A hanging ionizing bar, built 3,000 times a year, needs a V-0 chassis that feeds air at up to 0.5 MPa evenly to sixteen sockets, carries high-voltage strips and a generator, and ties the end caps together. With x from mid-bar, y to the rear and z from the air line's axis, 16.5 mm plugs enter 10 mm deep at x −505 and 507; the sockets, at 60 mm pitch, are 15.9 mm round below the axis and 12 mm above it, with 7.4 mm necks up to z 11.5, where strips 12 mm wide, centred on y 2, lie under resin poured to z 16. It slides into housing grooves 2.6 mm high from z 1.5, 25 mm across and 22 mm between their ribs, and carries posts with 12 mm feet at x −487.5, −436.5, −385.5, −304 and 10, and the generator at z 18.

Pressure pipe, resin trough and tie rod share one constant section, so the duct is extruded in ABS V0, which also takes solvent cement. It is then routed for sockets and posts, and reamed at the ends.

The pipe is 21 mm outside with a 15.5 mm bore. In so thick a wall the hoop stress peaks at the bore, at 0.5 × (10.5² + 7.75²) / (10.5² − 7.75²) = 1.7 MPa, and at 0.5 × (10.5² + 8.25²) / (10.5² − 8.25²) = 2.1 MPa in the reamed 16.5 mm seats. The bore leaves 1.75 mm on each side of a socket's 12 mm upper part, so air passes on to the far end. The 16 mm socket holes are wider than the bore; there the cemented socket must carry the missing wall's load, which a pressure test has to prove.

The trough on top is 14 mm wide and 7.5 mm deep. That puts 1 mm of resin beside and under the strips, and leaves 2 mm of rim above the pour. Ridges 2 mm high guide the duct in the housing. Notches 1.2 mm deep in the rims locate the posts.

The part in CadQuery (millimetres):

```python
"""Duct; z = 0 lies 25.5 mm below the air line's axis."""

import cadquery as cq

NOZZLES, PITCH = 16, 60
BOND = 0.05
RIDGE = 2
RIDGE_Z = 28
RIDGE_SPAN = 24
KEY_PITCH = 17
KEY_X = [-496 + KEY_PITCH * i for i in range(4)]
DUCT_LEFT, DUCT_RIGHT, DUCT_Z, DUCT_D, DUCT_BORE = -505, 507, 25.5, 21, 15.5
TROUGH_FRONT = 6.5
TROUGH_BACK = 10.5
TROUGH_WALL = 1.5
RIM_Z = 43.5
DUCT_LENGTH = DUCT_RIGHT - DUCT_LEFT
DUCT_TOP = DUCT_Z + DUCT_D / 2
TROUGH_WIDTH, TROUGH_Y = TROUGH_FRONT + TROUGH_BACK, (TROUGH_BACK - TROUGH_FRONT) / 2
TROUGH_ROOM = TROUGH_WIDTH - 2 * TROUGH_WALL
END_SEAT_D = 16.5
END_SEAT_DEPTH = 11
SOCKET_HOLE_D = 16
NECK_HOLE_D = 7.5
CASE_X = -147
EAR_SPAN = 314
CASE_POST_X = [CASE_X - EAR_SPAN / 2, CASE_X + EAR_SPAN / 2]
POST_FOOT = 12
POST_NOTCH = 1.2
BOARD_POST_X = [KEY_X[0] + KEY_PITCH * (0.5 + 3 * i) for i in range(3)]
POST_X = BOARD_POST_X + CASE_POST_X


def duct_outline():
    trough_height = RIM_Z - DUCT_TOP + TROUGH_WALL
    pipe = cq.Workplane("YZ", origin=(DUCT_LEFT, 0, DUCT_Z)).circle(DUCT_D / 2).extrude(DUCT_LENGTH)
    neck = cq.Workplane("XY", origin=(DUCT_LEFT, 0, DUCT_Z)).box(
        DUCT_LENGTH, 2 * TROUGH_FRONT, RIM_Z - DUCT_Z, centered=(False, True, False)
    )
    trough = cq.Workplane("XY", origin=(DUCT_LEFT, TROUGH_Y, RIM_Z - trough_height)).box(
        DUCT_LENGTH, TROUGH_WIDTH, trough_height, centered=(False, True, False)
    )
    return pipe.union(neck).union(trough)


def duct_body():
    ridge = (
        cq.Workplane("XY", origin=(DUCT_LEFT, 0, RIDGE_Z))
        .box(DUCT_LENGTH, RIDGE_SPAN, RIDGE, centered=(False, True, True))
        .edges("|X")
        .fillet(0.4)
    )
    bore = cq.Workplane("YZ", origin=(DUCT_LEFT, 0, DUCT_Z)).circle(DUCT_BORE / 2).extrude(DUCT_LENGTH)
    room = cq.Workplane("XY", origin=(DUCT_LEFT, TROUGH_Y, RIM_Z)).box(
        DUCT_LENGTH, TROUGH_ROOM, 2 * (RIM_Z - DUCT_TOP), centered=(False, True, True)
    )
    return duct_outline().union(ridge).cut(bore).cut(room)


def nozzle_holes(diameter, height):
    return cq.Workplane("XY").rarray(PITCH, 1, NOZZLES, 1).circle(diameter / 2).extrude(height)


def end_seat(x):
    depth = -END_SEAT_DEPTH if x > 0 else END_SEAT_DEPTH
    return cq.Workplane("YZ", origin=(x, 0, DUCT_Z)).circle(END_SEAT_D / 2).extrude(depth)


post_notches = (
    cq.Workplane("XY", origin=(0, TROUGH_Y, RIM_Z))
    .pushPoints([(x, 0) for x in POST_X])
    .box(POST_FOOT + BOND, TROUGH_WIDTH, 2 * POST_NOTCH)
)

result = (
    duct_body()
    .cut(nozzle_holes(SOCKET_HOLE_D, DUCT_Z))
    .cut(nozzle_holes(NECK_HOLE_D, RIM_Z))
    .cut(post_notches)
    .cut(end_seat(DUCT_LEFT))
    .cut(end_seat(DUCT_RIGHT))
)
```
